The lid of an ejector housing closes a room under up to 86 kPa of vacuum, and this gasket seals it. With x across and y along from the housing's datum, lid and gasket drop into a rim that is 80.8 mm wide and runs from y = -121.5 to 47; the room's walls stand at x = ±37.9, y = -110.5 and y = 35. Solid collars hold the lid 1 mm above the walls: 6.4 mm wide at (±30, -110.5), (0, -35) and (0, 6), and 7.6 mm wide at (±32, -72) and (±32, 41). The lid has a screw hole over each collar. Inside the room the collars stand on bosses as high as the walls, 9.6 mm wide under the small collars and 12.2 mm under the large ones. Four screw wells, 12 mm wide outside, rise to the same level at (±32.5, -55) and (±32.5, 18) and are open to the atmosphere below, so each must be sealed off from the room. Four M3 screws close the lid. We need 1,500 a year.

Besides the rim, four wells inside the room and the lid's own screw holes would let air in, so a plain ring isn't enough. The gasket is one sheet of self-adhesive closed-cell foam, die cut, that covers rim and wells together and is bonded to the lid.

At 1.5 mm it is squeezed by a third when the lid meets its collars. The sheet has about 7,000 mm², so even if all of it were squeezed, 30 kPa would ask for 210 N, or 53 N per screw.

It measures 80.2 × 168.1 mm. Four windows take out foam over the open room. Two are 70 mm wide; the two beside the wells are only 48 mm wide, which leaves foam all round each well. Bridges between the windows carry the holes for the two middle screws, and seal on the bosses round them with 1.4 mm of foam. Holes are 0.4 mm wider than their collars. That is only 0.2 mm a side, and die-cut foam can stray by more over this length and climb onto a stop. So it must be bonded in a jig, with 6.8 and 8 mm pins that stand centred on the lid's holes and fill those of the gasket.

The part in build123d (millimetres):

```python
"""Lid gasket."""

from build123d import *

CUT = Mode.SUBTRACT
SIDES = (1, -1)
FOAM_T = 1.5
LID_R = 0.5
LID_WINDOW_R = 3
EJ_HALF_W = 41.5
EXHAUST_Y = -121.5
FEED_Y = 47
RIM_W = 1.1
LID_COLLAR_D = 6.4
BRACKET_COLLAR_D = 7.6
COLLAR_PLAY = 0.4
LID_SCREWS = [(-30, -110.5), (30, -110.5), (0, -35), (0, 6)]
BRACKET_X, BRACKET_YS = 32, (-72, 41)
BRACKET_HOLES = [(side * BRACKET_X, y) for side in SIDES for y in BRACKET_YS]


def panel(u0, v0, u1, v1, plane=Plane.XY, radius=0):
    """A rectangle between two corners."""
    with BuildSketch(plane) as sketch:
        with Locations(((u0 + u1) / 2, (v0 + v1) / 2)):
            RectangleRounded(abs(u1 - u0), abs(v1 - v0), radius) if radius else Rectangle(abs(u1 - u0), abs(v1 - v0))
    return sketch.sketch


LID_EDGE = (RIM_W + 0.3 - EJ_HALF_W, EXHAUST_Y + 0.2, EJ_HALF_W - RIM_W - 0.3, FEED_Y - 0.2)
LID_WINDOWS = [(-35, -103, 35, -80), (-24, -76, 24, -41.5), (-35, -28.5, 35, -0.5), (-24, 12.5, 24, 33)]

with BuildPart() as gasket:
    with BuildSketch():
        add(panel(*LID_EDGE, radius=LID_R))
        add([panel(*window, radius=LID_WINDOW_R) for window in LID_WINDOWS], mode=CUT)
        with Locations(BRACKET_HOLES):
            Circle((BRACKET_COLLAR_D + COLLAR_PLAY) / 2, mode=CUT)
        with Locations(LID_SCREWS):
            Circle((LID_COLLAR_D + COLLAR_PLAY) / 2, mode=CUT)
    extrude(amount=FOAM_T)

result = gasket.part
```
